A fibre-optic plug needs a holder that carries its ceramic ferrule (1.249 mm diameter, 6.5 mm long) with 4.95 mm standing free in front. Measured from the holder's front face, it rests on a 60° conical seat that starts 2.2 mm across, 0.35 mm behind that face, and slides in a hexagon pocket 2.65 mm across flats that ends at 2.95 mm. A spring, 2.05 mm inside and 2.85 mm outside, pushes it forward with about 5.5 N from 3 mm; the spring's other end stands on a fixed face at 10 mm, which has a 1.6 mm hole. The holder must be able to retreat at least 0.7 mm, then stop before the spring is shorter than 5 mm. Epoxy, a 0.9 mm buffered fibre and a soft guide tube of 1.4 mm outside diameter fill it from behind. Yearly need: 800,000.

Free-cutting brass from hexagon bar, 2.5 mm across flats, gives the flange its flats without milling and leaves 0.075 mm on each side in the pocket. The part is turned, drilled and parted off in one holding, then nickel-plated.

The front is turned to the seat's 60° cone, so the spring centres it at rest. The flange ends at 3 mm, where the spring bears. Behind it a 1.95 mm shank guides the coils with 0.05 mm of room all round and ends at 9 mm. It therefore meets the fixed face after 1 mm, with the spring still 6 mm long.

The ferrule seat is 1.229 mm, a press fit of 0.02 mm, and only 1.55 mm deep, which leaves 4.95 mm free. Behind it the bore is 1.3 mm: a broach that sizes the seat can run out there, epoxy surrounds the buffer, and the 1.4 mm tube presses in tight.

CAD program (OpenSCAD, mm):

```openscad
// Barrel. Cone, hexagon flange, and a shank that guides the spring and stops on the fixed face behind it.
// The ferrule is pressed to its free length in the short seat; the bore behind takes epoxy, buffer and guide tube.

$fn = 96;

FERRULE_D = 1.249;
FERRULE_FREE = 4.95;
FERRULE_LENGTH = 6.5;
FERRULE_GRIP = 0.02;
TRAVEL = 1;
BARREL_FACE_D = 1.8;
CONE_ANGLE = 30;
HEX_AF = 2.5;
FLANGE_LENGTH = 3;
SHANK_D = 1.95;
GUIDE_HOLE = 1.3;
SPRING_FITTED = 7;
SHANK_LENGTH = SPRING_FITTED - TRAVEL;
BARREL_LENGTH = FLANGE_LENGTH + SHANK_LENGTH;
SEAT_D = FERRULE_D - FERRULE_GRIP;
SEAT_DEPTH = FERRULE_LENGTH - FERRULE_FREE;

function rise(run, angle) = run * tan(angle);

module profile() {
    polygon([
        [SEAT_D / 2, 0],
        [BARREL_FACE_D / 2, 0],
        [BARREL_FACE_D / 2 + rise(FLANGE_LENGTH, CONE_ANGLE), FLANGE_LENGTH],
        [SHANK_D / 2, FLANGE_LENGTH],
        [SHANK_D / 2, BARREL_LENGTH],
        [GUIDE_HOLE / 2, BARREL_LENGTH],
        [GUIDE_HOLE / 2, SEAT_DEPTH],
        [SEAT_D / 2, SEAT_DEPTH],
    ]);
}

module barrel() {
    intersection() {
        cylinder(d = HEX_AF / cos(30), h = BARREL_LENGTH, $fn = 6);
        rotate_extrude() profile();
    }
}

barrel();
```
